The yoke carries a valve's gearbox above its stuffing box. Other drives may replace ours later, so its top must follow ISO 5211 F16.

Datum: the valve body's top face on the stem's axis, z up, x along the pipe.

- Body: spigot 129.9 mm across and 3 mm high; four M14 holes on a 165 mm circle at 45°, through a 22 mm plate with nuts beneath.
- Gearbox: face at z = 110 mm, spigot 129.9 × 4 mm, four M20 threads on the same circle and angles, open downward.
- Between them a 50 mm stem turns, and the gland's two M10 bolts stand at x = ±48 mm, their heads up to z = 39 mm. Crews must reach these from either end of the valve.

The motor's trip allows 2,765 N m of twist, a strong operator 4,900. Gearbox and actuator weigh an estimated 72 kg. Damp chamber, sometimes flooded; 400 a year.

Access decides the shape: two round plates joined by two walls, with a window toward each end of the pipe. Ductile iron, sand cast, gives this in one piece at 400 a year.

The plates are 19 and 17 mm thick, which leaves windows 74 mm high. An M14 × 65 bolt, 73.8 mm long with its head, would have only 0.2 mm to spare, and a sand casting can come out 1 mm lower. So the bolts must be M14 × 60, 68.8 mm with the head: through a 3 mm spring washer, both plates and a 12.8 mm nut they need 3 + 19 + 22 + 12.8 = 56.8 mm. The windows are 144 mm wide, so a spanner reaches the gland.

The walls are 80 mm wide and stand at the sides, clear of the bolts at 45°. At 4,900 N m each takes 4,900 / (2 × 0.086) = 28.5 kN sideways. Counting only 20 mm of their thickness, that bends them to 28,500 × 37 / (20 × 80² / 6) = 49 MPa, modest for this iron.

One 130 mm bore runs through both plates and takes both spigots, so the gearbox lines up with the stem. The holes are 15.5 mm below and 22 mm above, as M14 and M20 need.

The lower bolts alone do not hold a strong operator. Four M14 bolts of class 8.8, tightened to 57 kN each, grip up to 4 × 57,000 × 0.15 × 0.0825 = 2,800 N m: barely the motor's trip, and 2,100 short of 4,900. Beyond that the yoke would slip in its clearance holes, by about a degree, and take the gearbox with it. So two hardened stainless dowels, 16 × 40 mm, tie the sole to the valve body's plate at x = ±82.5 mm. Each dowel takes 4,900 / (2 × 0.0825) = 29.7 kN, or 148 MPa in shear.

The yoke's head leaves no room to ream both plates together. So the dowels are pressed into the body first, 18 mm proud, and the yoke is lowered over them. Its holes are 16.2 mm, which lets it turn by 0.14° at most. The valve body's designer is asked for two 16 P7 holes through the 22 mm plate at the same places; in both pieces they must lie within 0.04 mm of their true place.

The sole would also hold water after a flood: its bore rises 16 mm above the body's spigot, round the gland. An 8 mm hole from its rim into the bore drains it. The hole runs along y, clear of bolts and dowels, with its centre at z = 7 mm, so that its lowest point is level with the spigot's top.

The part in OpenSCAD (millimetres):

```openscad
// Yoke.

$fn = 96;

TOP_R = 105;
F16_BOLT_R = 82.5;
F16_SPIGOT = 130;
YOKE_H = 110;
YOKE_SOLE = 19;
YOKE_HEAD = 17;
YOKE_WALL_W = 80;
YOKE_WALL_Y = 72;
CLEARANCE_14 = 15.5;  // ISO 273
CLEARANCE_20 = 22;
DOWEL_HOLE = 16.2;  // slides over a 16 mm dowel pressed into the valve body
DRAIN_D = 8;
DRAIN_Z = 3 + DRAIN_D / 2;  // its lowest point is level with the top of the body's spigot
ROUND_FN = 288;  // facets of the large radii
eps = 0.01;

function arc(centre, r, start, end, steps = 24) =
    [for (k = [0:steps]) let (a = start + (end - start) * k / steps) centre + r * [cos(a), sin(a)]];

// A disc with both rims chamfered.
module plate(r, start, end, size) {
    rotate_extrude($fn = ROUND_FN)
        polygon([
            [0, start], [r - size, start], [r, start + size],
            [r, end - size], [r - size, end], [0, end]
        ]);
}

module panel(w, h, r) {
    offset(r = r) offset(delta = -r) square([w, h], center = true);
}

module bolt_holes(d, start, end) {
    for (angle = [45:90:315])
        rotate([0, 0, angle])
            translate([F16_BOLT_R, 0, start - eps])
                cylinder(d = d, h = end - start + 2 * eps);
}

// Widens a bore's mouth at z = 0, going up.
module lead_in(d, size) {
    translate([0, 0, -eps])
        cylinder(r1 = d / 2 + size + eps, r2 = d / 2 - eps, h = size + 2 * eps, $fn = ROUND_FN);
}

module yoke_walls() {
    height = YOKE_H - YOKE_SOLE - YOKE_HEAD;
    inner = F16_SPIGOT / 2 + 1;
    outer = TOP_R - 4;
    lip = TOP_R - 1.2;
    middle = YOKE_SOLE + height / 2;
    ceiling = YOKE_SOLE + height;
    r = 2.5;

    difference() {
        rotate_extrude($fn = ROUND_FN)
            polygon(concat(
                [[inner, YOKE_SOLE - 1], [lip, YOKE_SOLE - 1], [lip, YOKE_SOLE]],
                arc([outer + r, YOKE_SOLE + r], r, 270, 180),
                arc([outer + r, ceiling - r], r, 180, 90),
                [[lip, ceiling], [lip, ceiling + 1], [inner, ceiling + 1]]
            ));
        translate([0, 0, middle])
            rotate([90, 0, 90])
                linear_extrude(height = 2 * TOP_R, center = true)
                    panel(2 * YOKE_WALL_Y, height, 4);
        for (side = [1, -1])
            translate([side * (YOKE_WALL_W + TOP_R) / 2, 0, middle])
                rotate([90, 0, 0])
                    linear_extrude(height = 2 * TOP_R, center = true)
                        panel(TOP_R, height, 4);
    }
}

difference() {
    union() {
        plate(TOP_R, 0, YOKE_SOLE, 1);
        plate(TOP_R, YOKE_H - YOKE_HEAD, YOKE_H, 1);
        yoke_walls();
    }
    translate([0, 0, -eps])
        cylinder(d = F16_SPIGOT, h = YOKE_H + 2 * eps, $fn = ROUND_FN);
    lead_in(F16_SPIGOT, 1);
    translate([0, 0, YOKE_H]) mirror([0, 0, 1]) lead_in(F16_SPIGOT, 1);
    bolt_holes(CLEARANCE_14, 0, YOKE_SOLE);
    bolt_holes(CLEARANCE_20, YOKE_H - YOKE_HEAD, YOKE_H);  // ISO 5211 F16
    // The dowels take the twist that the lower bolts' grip can't.
    for (side = [1, -1])
        translate([side * F16_BOLT_R, 0, -eps])
            cylinder(d = DOWEL_HOLE, h = YOKE_SOLE + 2 * eps);
    // Drain, from the bore out to the sole's rim.
    translate([0, 0, DRAIN_Z])
        rotate([90, 0, 0])
            cylinder(d = DRAIN_D, h = TOP_R + eps);
}
```
